In a key cutting machine the vise's carriage rides on two 12 mm guide shafts. This part holds their front ends on the cross-slide below. Datum: midway between the shafts, on the face toward the carriage; x across, y up.

- Shafts at x = ±28, each bringing up to 100 N.
- The lead screw's 8 mm end turns at the origin in a 688 bearing (8 × 16 × 5).
- The cross-slide's top is at y = −24. It offers M5 bolts at x = ±24 and 6 mm dowels at x = ±33, all 6 mm out from the datum face.
- An M8 × 1 home sensor at (0, 16) looks at the carriage. Its lead leaves at the tail and turns down to a cable clip with an M4 screw at (4.5, −16).
- A 10 mm rubber buffer at (−30, 15) takes 260 N.

Stay within 20 mm of the datum face and below y = 34. We need 150 a year.

Everything here is a hole that must be square to one face or to the foot, so I mill a plate of 6061-T6, 80 × 47 × 12 mm. The shaft bores and the bearing seat are made together, which keeps shafts and screw parallel. The seat is 15.985 mm and 5 deep for a light press, with a 13 mm hole behind it that leaves a shoulder.

The thickness comes from the buffer. It pushes 39 mm above the foot, and the bolts sit 6 mm from the plate's edge: 260 × 39 / 6 = 1.7 kN. It also sits 6 mm outside the bolts, so the nearer M5 takes 1.9 kN, which is easy for it. Their threads are 11.5 deep and end below the shaft bores.

M5 set screws come in from both ends through 6 mm of metal and lock the shafts. The sensor's hole opens to 10 mm over the outer half of the plate, so that the lead has room to bend. The top edge at y = 23 gives the buffer a full seat.

The model, in build123d:

```python
"""Depth end plate."""

import collections
from build123d import *

X, Y, Z = Vector(1, 0, 0), Vector(0, 1, 0), Vector(0, 0, 1)
BOTH = (-1, 1)


def at(x, y, z, way=Z):
    """A place whose z axis points along way: the seat of a screw's head, the mouth of a hole."""
    return Plane((x, y, z), z_dir=way).location


def sunk(places, depth):
    return [place * Pos(0, 0, -depth) for place in places]


def behind(places, depth):
    """The same places seen from the far side of a wall."""
    return [place * Pos(0, 0, -depth) * Rot(180, 0, 0) for place in places]


def span(size, middle=0):
    return middle - size / 2, middle + size / 2


PITCH = {3: 0.5, 4: 0.7, 5: 0.8, 6: 1, 8: 1.25}
CLEAR = {3: 3.4, 4: 4.5, 5: 5.5, 6: 6.6, 8: 9}
HEAD_ROOM = {3: 6.5, 4: 8, 5: 10}
LEAD_IN = 0.5
PRESS = 0.015
SHEET = 1.5
HEAVY_SHEET = 3
DOWEL_TIGHT = 5.97
DOWEL_DEPTH = 8.5
TOWER_HALF = 139
FOOT_H = 12
TOWER_X = 193
TOWER_IN = TOWER_HALF - SHEET
BED_T = 10
BED_Z = FOOT_H + BED_T
POST_W = 12
FRONT_POST_D = 16
FRONT_POST_X = TOWER_X + SHEET + FRONT_POST_D / 2
BAR_HALF = TOWER_IN - POST_W
DEPTH_RANGE = (-13, 15)
VISE_X, VISE_Y, SPACING_Z, DEPTH_Z = 74, 36, 83, 122
SLIDE_X = VISE_X + sum(DEPTH_RANGE) / 2
SHAFT_D = 12
END_T = 12
BUFFER_H = 3
SADDLE_SIZE = (124, 80, 30)
CARRIAGE_SIZE, CARRIAGE_TOP, DEPTH_SPREAD = (66, 84), 142, 56
SADDLE_TOP = SPACING_Z + SADDLE_SIZE[2] / 2
DEPTH_ENDS = [VISE_X + end + s * (CARRIAGE_SIZE[0] / 2 + BUFFER_H) for s, end in zip(BOTH, DEPTH_RANGE)]
DEPTH_PLATES = [Plane((x, VISE_Y, DEPTH_Z), x_dir=s * Y, z_dir=s * X).location for s, x in zip(BOTH, DEPTH_ENDS)]
DEPTH_DROP = DEPTH_Z - SADDLE_TOP
PLATE_UP = 23
PLATE_RIM = 12
SENSOR_D = 8
DEPTH_SENSOR = at(0, 16, 0, -Z)
STEADY_BEARING = (8, 16, 5)  # 688
NEMA_PILOT = 22
NEMA_HOLES = [(s * 15.5, t * 15.5) for s in BOTH for t in BOTH]
MOTOR_CBORE = 4


def plate_screws(spread, drop):
    return [at(s * (spread / 2 - 4), -drop, END_T / 2, -Y) for s in BOTH]


def plate_dowels(spread, drop):
    return [at(s * (spread / 2 + 5), -drop, END_T / 2, -Y) for s in BOTH]


def shaft_screws(spread):
    return [at(s * (spread / 2 + PLATE_RIM), 0, END_T / 2, s * X) for s in BOTH]


MOTOR_SCREWS = [at(x, y, MOTOR_CBORE, -Z) for x, y in NEMA_HOLES]
UPRIGHT_X, UPRIGHT_T, UPRIGHT_HALF, UPRIGHT_TOP = 197.5, 30, 77, 311
UPRIGHT_BACK = UPRIGHT_X + UPRIGHT_T
STOP_BACK = 266
CENTRE_SENSOR_Z = 297
PARTITION_SCREWS = [at(UPRIGHT_BACK + SHEET, s * 65, z, X) for s in BOTH for z in (50, 115)]
GROMMET_Y = 102
BRUSH_X = 325
BRUSH_Z = 229
MOTOR_FACE = -14
MOTOR = Plane((BRUSH_X, MOTOR_FACE, BRUSH_Z), x_dir=X, z_dir=-Y).location
MOTOR_GLAND = at(-35, -75, -118, -Y)
BRIDGE_Y = (-25, 130)
BRIDGE_T = 4
CONTACTOR = Pos(245, 30, BED_Z)
Clip = collections.namedtuple("Clip", "host d place")
PILLAR_H = 50
VISE_LANE = -GROMMET_Y - 4.5


def clip(host, d, seat, way, screw_side):
    return Clip(host, d, Plane(seat, x_dir=screw_side, z_dir=way).location)


SADDLE_BACK, DEPTH_LEAD_Y = SLIDE_X + SADDLE_SIZE[0] / 2, VISE_Y - 14
VISE_CLIPS = [clip("Carriage", 4, (VISE_X + 28.5, VISE_Y - 37, CARRIAGE_TOP), Z, -X), clip("Bed", 4, (170, VISE_LANE, BED_Z), Z, -Y)]
SLIDE_CLIPS = [clip("Saddle", 7, (SADDLE_BACK, VISE_Y - 33, SPACING_Z + 2.5), X, -Z), clip("Bed", 7, (150, 60, BED_Z), Z, X), clip("Bed", 7, (130, 118, BED_Z), Z, Y)]
LOOM_CLIPS = [clip("Bed", 9, (182, s * 45, BED_Z), Z, -X) for s in BOTH[::-1]]
DEPTH_HOME_CLIPS = [clip("Depth end plate", 3, (DEPTH_ENDS[0] - END_T, DEPTH_LEAD_Y, DEPTH_Z - 16), -X, Y)] + [clip("Saddle", 3, (SLIDE_X + s * 17, DEPTH_LEAD_Y, SADDLE_TOP - SADDLE_SIZE[2]), -Z, Y) for s in BOTH]
SWIVEL_HOME_CLIPS = [clip("Stop bracket", 3, (STOP_BACK, -48, CENTRE_SENSOR_Z + 6), X, -Z)] + [clip("Upright", 3, (217, -UPRIGHT_HALF, z), -Y, -X) for z in (262, 170)]
SWIVEL_MOTOR_CLIPS = [clip("Chip partition", 4, (UPRIGHT_BACK + SHEET, y, 124), X, -Z) for y in (50, -30)]
STRAP_CLIP = clip("Upright", 3, (UPRIGHT_BACK, PARTITION_SCREWS[1].position.Y, 188), X, Y)
MAINS_CLIPS = ([clip("Stop bracket", 7, (224, s * 48, UPRIGHT_TOP + HEAVY_SHEET), Z, X) for s in BOTH] + [clip("Front post", 7, (FRONT_POST_X + 11.5, BAR_HALF, z), -Y, -X) for z in (280, 205)]
               + [clip("Clip pillar", 7, (x, GROMMET_Y, BED_Z + PILLAR_H), Z, Y) for x in (247, 337)])
CONTACTOR_CLIP, CORD_CLIP = clip("Clip pillar", 5, (CONTACTOR.position.X, 68, BED_Z + PILLAR_H), Z, X), clip("Motor bridge", 7, ((MOTOR * MOTOR_GLAND).position.X, BRIDGE_Y[1] - BRIDGE_T, 108), -Y, X)
CLIPS = VISE_CLIPS + SLIDE_CLIPS + LOOM_CLIPS + DEPTH_HOME_CLIPS + SWIVEL_HOME_CLIPS + SWIVEL_MOTOR_CLIPS + MAINS_CLIPS + [STRAP_CLIP, CONTACTOR_CLIP, CORD_CLIP]


def clip_holes(host=None, unit=Pos()):
    """The screws' holes of all clips, or of those on one piece, in that piece's coordinates."""
    return [unit.inverse() * c.place * Pos(c.d / 2 + 8, 0, 0) for c in CLIPS if host in (None, c.host)]


DOWN = (Align.CENTER, Align.CENTER, Align.MAX)
CUT = Mode.SUBTRACT


def block(xs, ys, zs, radius=0, mode=Mode.ADD):
    """A box between coordinates, its upright edges rounded."""
    with Locations((sum(xs) / 2, sum(ys) / 2, min(zs))):
        box = Solid.make_box(*(abs(b - a) for a, b in (xs, ys, zs)), Plane((-abs(xs[1] - xs[0]) / 2, -abs(ys[1] - ys[0]) / 2, 0)))
        add(box.fillet(radius, box.edges().filter_by(Axis.Z)) if radius else box, mode=mode)


def drill(places, d, depth, lead_in=0):
    with Locations(*places):
        Cylinder(d / 2, depth, align=DOWN, mode=CUT)
        if lead_in:
            Cone(d / 2, d / 2 + lead_in, lead_in, align=DOWN, mode=CUT)


def tap(places, d, depth):
    """A blind thread, its core hole three pitches deeper."""
    drill(places, d, depth)
    drill(places, d - PITCH[d], depth + 3 * PITCH[d])


def counterbore(seats, d, depth, sink):
    """Room for a cap screw whose head lies sink deep."""
    drill(seats, CLEAR[d], depth)
    drill(sunk(seats, -sink), HEAD_ROOM[d], sink)


def end_plate(spread, drop, motor):
    """Holds two guide shafts, and either the stepper or the bearing of the screw's far end."""
    with BuildPart() as plate:
        block(span(spread + 2 * PLATE_RIM), (-drop, PLATE_UP), (0, END_T), 2)
        drill([at(s * spread / 2, 0, 0, -Z) for s in BOTH], SHAFT_D, END_T, LEAD_IN)
        if motor:
            drill([at(0, 0, END_T)], NEMA_PILOT + 0.1, END_T, LEAD_IN)
            counterbore(MOTOR_SCREWS, 3, END_T, MOTOR_CBORE)
        else:
            drill([at(0, 0, 0, -Z)], STEADY_BEARING[1] - 3, END_T)
            drill([at(0, 0, 0, -Z)], STEADY_BEARING[1] - PRESS, STEADY_BEARING[2], LEAD_IN)
        tap(plate_screws(spread, drop), 5, 11.5)
        drill(plate_dowels(spread, drop), DOWEL_TIGHT, DOWEL_DEPTH, LEAD_IN)
        drill(shaft_screws(spread), 5, PLATE_RIM)
    return plate.part


with BuildPart() as plate:
    add(end_plate(DEPTH_SPREAD, DEPTH_DROP, False))
    drill([DEPTH_SENSOR], SENSOR_D, END_T)
    drill(behind([DEPTH_SENSOR], END_T), SENSOR_D + 2, END_T / 2)  # room for the lead to bend in
    drill(clip_holes("Depth end plate", DEPTH_PLATES[0]), 4, END_T)

result = plate.part
```
